Between a corkscrew's plastic body and the glass sits a ring that locates the tool on the bottle and lets the cork through.

Measure from the body's shoulder, toward the mouth:
- The body's recess is 36.9 mm across at the shoulder, widens 1° a side and is 9 mm deep. The shoulder's inner edge is 34.2 mm across, and there is free room behind it.
- A groove 3 mm wide and 0.3 mm deep runs round the recess, centred at 4.5 mm.
- Bottle necks are 27 to 30 mm outside with an 18.5 mm bore. Corks measure 24 mm before bottling and come out somewhat smaller.
- The worm's point parks 0.2 mm behind the shoulder, and must not touch a flush cork when the tool is set down.
- The neck must centre itself.
- The push from the bottle reaches 700 N.
- It is pressed in by hand, gets wet, and is made 200,000 times a year.

A cone centres any neck in the range, so the ledge slopes at 30 degrees. A square lip of 27 to 30 mm then stops 1.0 to 1.9 mm in front of the shoulder, clear of the worm's point. A rounded lip goes a little deeper.

The hole is 23.5 mm, which leaves the smallest neck 1.75 mm of ledge all round. The ledge is 2.2 mm thick. As a plain strip it would bend at about 23 MPa under 700 N, and the closed cone is stiffer than that.

I mould it in polypropylene, which shrugs off water and gives enough to snap in. The bead stands 0.4 mm proud; with 0.1 mm of play it bites 0.3 mm into the groove. That is a light hold, but each pull presses the seat against its shoulder. The skirt inside is 34.4 mm across at the mouth and clears a 30 mm neck. A flat ring 1.8 mm wide behind the ledge takes the gate, so its scar touches neither body nor cork.

CAD program (FreeCAD, mm):

```python
"""Seat."""

from math import radians, tan

import FreeCAD as App
import Part
from FreeCAD import Vector

DRAFT = 1
SLOPE = tan(radians(DRAFT))
BODY_L = 111.5
ROOM = [(9, 6.2), (32, 10.2), (56, 13.4), (80, 16), (102.5, 17.1)]  # the body's hollow: x from the body's top, radius; it ends at the shoulder, the seat's x = 0
SEAT_X = ROOM[-1][0]
SEAT_L, SEAT_D, SKIRT_D, SEAT_EDGE_R = BODY_L - SEAT_X, 36.7, 34.4, 0.4
CORK_D, LEDGE_T, LEDGE_ANGLE = 23.5, 2.5, 30  # the ledge is a cone, which centres the bottle's lip
LAND_W = 1.8  # a flat ring behind the ledge, clear of body and cork, takes the gate
LAND_X = LAND_W * tan(radians(LEDGE_ANGLE)) - LEDGE_T
BEAD_X = 4.5
BEAD_W = 3
BEAD_H = 0.4

outer = lambda x, out=0: Vector(x, SEAT_D / 2 + x * SLOPE + out, 0)
hole, root, dish = CORK_D / 2, SKIRT_D / 2 - SEAT_L * SLOPE, tan(radians(LEDGE_ANGLE))
bead = Part.Arc(outer(BEAD_X - BEAD_W / 2), outer(BEAD_X, BEAD_H), outer(BEAD_X + BEAD_W / 2)).toShape()
sides = Part.makePolygon([
    outer(BEAD_X + BEAD_W / 2),
    Vector(SEAT_L, SEAT_D / 2, 0),
    Vector(SEAT_L, SKIRT_D / 2, 0),
    Vector((root - hole) * dish, root, 0),
    Vector(0, hole, 0),
    Vector(LAND_X, hole, 0),
    Vector(LAND_X, hole + LAND_W, 0),
    Vector(0, hole + LEDGE_T / dish, 0),
    outer(0),
    outer(BEAD_X - BEAD_W / 2),
])
profile = Part.Face(Part.Wire([bead] + sides.Edges))
seat = profile.revolve(Vector(0, 0, 0), Vector(1, 0, 0), 360)

# every round edge but the two at the foot of the bead
rims = [
    e for e in seat.Edges
    if len(e.Vertexes) == 1 and e.Curve.Radius < SEAT_D / 2 + SLOPE
]
seat = seat.makeFillet(SEAT_EDGE_R, rims)

result = seat
Part.show(result)
```
